- 10,000 a year, twenty to each robot pedestal.
- It braces the pedestal's upright box against its foot plate.
- The box wall is vertical and 945 mm high. The foot plate is level and reaches 210 mm out from the wall.
- Sixteen braces stand on flat walls. Four stand on the box's corners, which are rounded to 32 mm, and point out along the diagonal. There the plate reaches 247 mm out.
- Floor bolts with 37 mm washers stand 150 mm out from the wall. The nearest is 85 mm to the side of a brace's middle.
- Each bolt pulls with up to 6 kN.
- The box is welded to the foot plate along its foot, in the corner where the braces stand.
- It is welded to both neighbours and hosed down in use.

One shape for flat walls and corners keeps 10,000 pieces a year to a single cutting program. It is laser-cut from 20 mm S235, which welds to the box and needs no bending.

The foot reaches 190 mm out from the wall, so it passes the bolts at 150 mm and ends 20 mm short of the plate's edge. The height is 335 mm. One bolt's 6 kN at 150 mm gives 0.9 kN m, which bends the 20 x 325 mm root, above the clipped corner, with under 3 MPa. Strength would allow a lighter piece.

The outer edge slopes from a toe 12.5 mm high to a land 25 mm wide at the top, so neither end runs out to a thin point under the weld. On a rounded corner the 20 mm edge leaves gaps of only 1.6 mm at its sides, which the weld fills. A washer beside it keeps more than 50 mm of room.

The inner corner is clipped by 10 x 10 mm. The weld between box and foot plate lies there, some 7 mm along each face, and a square corner would sit on it and keep the brace off both faces. The clip clears the bead by 2 mm, which the brace's own welds close against water.

The part in build123d (millimetres):

```python
"""Gusset, drawn lying flat: x runs out from the box wall, y up from the foot plate, and z = 0 is the middle of its thickness."""

from build123d import *

def face_z(z, out=1, x=0, y=0):
    """A face across Z that looks toward out; its own x runs along X."""
    return Plane((x, y, z), x_dir=(1, 0, 0), z_dir=(0, 0, out))


def outline(points, plane=Plane.XY):
    """A face within points (x, y) or (x, y, corner radius)."""
    face = Face(Wire.make_polygon([p[:2] for p in points]))
    for x, y, radius in (p for p in points if len(p) > 2 and p[2]):
        face = face.fillet_2d(radius, [face.vertices().sort_by_distance((x, y, 0))[0]])
    return plane * (face if face.normal_at().Z > 0 else -face)


def prism(points, plane, height, mode=Mode.ADD):
    extrude(outline(points, plane), height, dir=plane.z_dir, mode=mode)


GUSSET_T, GUSSET_OUT, GUSSET_H, GUSSET_LAND = 20, 190, 335, 25
GUSSET_CLIP = 10  # off the inner corner, to clear the weld between box and foot plate
out = GUSSET_OUT
high = GUSSET_H
thick = GUSSET_T
land = GUSSET_LAND

with BuildPart() as part:
    prism([(GUSSET_CLIP, 0), (out, 0), (out, GUSSET_LAND / 2), (land, high), (0, high), (0, GUSSET_CLIP)], face_z(-thick / 2), thick)

result = part.part
```
